This upright is the free edge of a framed cupboard door, 1,000 high and 22 thick, where people grip and lock it. Datums: lower end, free edge, back.

- Rails meet it at 80, one at each end. Tenons 8 thick and 46 wide, round-edged, reach 44 in, centred 45 from the ends, with haunches 11.8 long outside them. Each has a 5.9 cross hole 18 from the shoulder.
- A loose panel 7.7 thick enters 8 and needs 4 more.
- A surface lock sits on the back. Its screws, 3 x 20 through a 1.5 plate, are at 406 and 470 high, 10 and 44 in. The key turns at 430 high, 35 in; its barrel is 6 and its bit reaches 12 down, 2.5 thick.
- A knob on the front, held by an M4 screw from behind, is at 500 high, 40 in.

Yearly number 120.

Hands and keys decide the outer half of this piece, and the door's joints the inner half.

It is planed pine, 1,000 x 80 x 22. The inner edge has a full-length groove, 8.2 x 12, for panel and haunches, and two mortises in line with it, 46.2 long and 46 deep. Holes of 5.9 through the joints take 6 mm dowel pegs.

Both corners of the free edge are rounded to 2 mm, because that is where fingers pull.

The keyhole goes right through: a 7 mm hole for the barrel, with a slot 4.2 wide running down to 14 below its centre for the bit. The lock needs only four 2 mm pilots from the back. They are 19 deep, so 3 mm of wood keeps the painted front whole. A 4.5 hole clears the knob's screw.

Groove and mortises are cut with the stile on edge; the rest is cut from the two faces.

The model, in OpenSCAD:

```openscad
/*
Upper lock stile, lying on its back: x runs up from the lower end, and z forward from the back.

The free edge lies on y = 0; in the result the inner edge is at y = -80.
*/

$fn = 96;

HEIGHT = 1990;
DIVIDER_Z = 845;
FIT = 0.2;
EASE = 2;  // radius on the edges that a hand meets
FRAME = 22;
TOP_RAIL = 140;
TENON = 8;
MORTISE_DEEP = 46;
GAP = 2.5;
DOOR_STILE = 80;
DOOR_RAIL = 80;
GROOVE = 12;
DOOR_TENON_W = 46;  // a haunch fills the groove beyond
PEG_HOLE = 5.9;
PEG_IN = 18;
LOCK_HOLES = [for (x = [10, 44], y = [-32, 32]) [x, y]];
KEY_AT = [35, 8];
BIT = 12;
KEYHOLE = 7;
KEY_SLOT = 4.2;
LOCK_PILOT = 2;
PILOT_DEEP = 19;
KNOB_HOLE = 4.5;  // M4 clearance
SLOT = TENON + FIT;

door_height = HEIGHT - TOP_RAIL - DIVIDER_Z - 2 * GAP;
door_knob = 500;
door_lock = 438;

// Middle of a door rail's tenon from the rail's outer edge.
tenon_middle = DOOR_RAIL - GROOVE - DOOR_TENON_W / 2;
door_mortises = [tenon_middle, door_height - tenon_middle];

eps = 0.01;

module other_hand() {
    mirror([0, 1, 0]) children();
}

module slot(length, width) {
    hull()
        for (side = [-1, 1])
            translate([side * (length - width) / 2, 0]) circle(d = width);
}

module through_hole(d) {
    translate([0, 0, -eps]) cylinder(d = d, h = FRAME + 2 * eps);
}

// Section across the stile, with the free edge eased.
module stile_profile() {
    hull() {
        for (z = [EASE, FRAME - EASE])
            translate([EASE, z]) circle(r = EASE);
        translate([EASE, 0]) square([DOOR_STILE - EASE, FRAME]);
    }
}

// Cuts a 2D shape into the inner edge.
module from_inner_edge(x, deep) {
    translate([x, DOOR_STILE + eps, FRAME / 2])
        rotate([90, 0, 0])
            linear_extrude(deep + eps) children();
}

// Its outer edge lies on y = 0.
module door_stile() {
    difference() {
        rotate([90, 0, 90]) linear_extrude(door_height) stile_profile();

        from_inner_edge(door_height / 2, GROOVE)
            square([door_height + 2 * eps, SLOT], center = true);

        for (middle = door_mortises) {
            from_inner_edge(middle, MORTISE_DEEP)
                slot(DOOR_TENON_W + FIT, SLOT);
            translate([middle, DOOR_STILE - PEG_IN, 0]) through_hole(PEG_HOLE);
        }
    }
}

// The barrel's hole, with the bit's slot toward +y.
module keyhole() {
    translate([0, 0, -eps])
        linear_extrude(FRAME + 2 * eps) {
            circle(d = KEYHOLE);
            translate([0, BIT / 2]) rotate(90) slot(BIT + KEY_SLOT, KEY_SLOT);
        }
}

other_hand()
    difference() {
        door_stile();

        translate([door_lock - KEY_AT[1], KEY_AT[0], 0]) rotate(90) keyhole();

        for (p = LOCK_HOLES)
            translate([door_lock - p[1], p[0], -eps])
                cylinder(d = LOCK_PILOT, h = PILOT_DEEP + eps);

        translate([door_knob, DOOR_STILE / 2, 0]) through_hole(KNOB_HOLE);
    }
```
